Please design the lid that closes the opening under a drone's arm and cools the motor's speed controller. With the lid's middle as datum and x along the arm, it drops into a round-ended recess 136.7 x 34.7 mm, whose frame has M2.5 threads at x ±43, y ±12.5. The controller is 70 x 24 x 9 mm, lies flat on the inside, and has M2.5 threads at x ±28, y 0. A 1 mm sheet of heat-conducting silicone covers the whole inner face and is squeezed to 0.8. Expect about 20 W of heat with the aircraft fully loaded. The outside faces down into rain and the rotor's wash, up to 40 °C. Each aircraft has four, so 480 a year.

The lid is the heat's main way out, so it is aluminium: 6061-T6 plate, 3 mm thick, laser cut to 136 x 34 mm with round ends. That leaves 0.35 mm all round in the recess. The inner face stays flat for the silicone.

The wash runs over the outside, so I mill grooves there, 2 mm wide and 1.8 mm deep. Eight run 76 mm along the middle, over the controller, and four short ones lie toward the ends. Their walls add about 2,500 mm² to a face of 4,400. The ribs between the long grooves are 1.2 mm thick, and 1.2 mm of floor remains to seal and spread the heat.

A plain strip 7 mm wide is left on the centre line for the controller's two countersunk screws, whose heads are 5.6 mm across. The long grooves stop short of the four lid screws. All the heads lie flush.

The model, in CadQuery:

```python
"""Controller lid. A speed controller lies flat on it, and its ribs give the heat to the rotor's wash. Its outside is up."""

import cadquery as cq

CLEAR = {2.5: 2.9, 3: 3.4, 4: 4.5}  # clearance holes
ESC_HOLES = [(-28, 0), (28, 0)]
LID_SIZE = (136, 34, 3)
LID_SCREW = (43, 12.5)
LID_GROOVES, LID_GROOVE = [(-52, 4.5, 22), (52, 4.5, 22), (0, 4.5, 76), (0, 7.7, 76), (0, 10.9, 76), (0, 14.1, 76)], (2, 1.8)  # x, y and length; width and depth


def corners_of(half_x, half_y, x=0.0, y=0.0):
    return [(x + sx * half_x, y + sy * half_y) for sy in (-1, 1) for sx in (-1, 1)]


def countersunk(body, points, size):
    """The holes for ISO 10642 screws, whose heads lie flush with the top."""
    return body.faces(">Z").workplane().pushPoints(points).cskHole(CLEAR[size], 2 * 1.12 * size, 90)


LID_SCREWS = corners_of(*LID_SCREW)

part = cq.Workplane("XY").slot2D(*LID_SIZE[:2]).extrude(LID_SIZE[2])
for x, y, length in LID_GROOVES:
    part = (
        part.faces(">Z").workplane()
        .pushPoints([(x, -y), (x, y)])
        .slot2D(length, LID_GROOVE[0])
        .cutBlind(-LID_GROOVE[1])
    )
part = countersunk(part, LID_SCREWS + ESC_HOLES, 2.5)

result = part
```
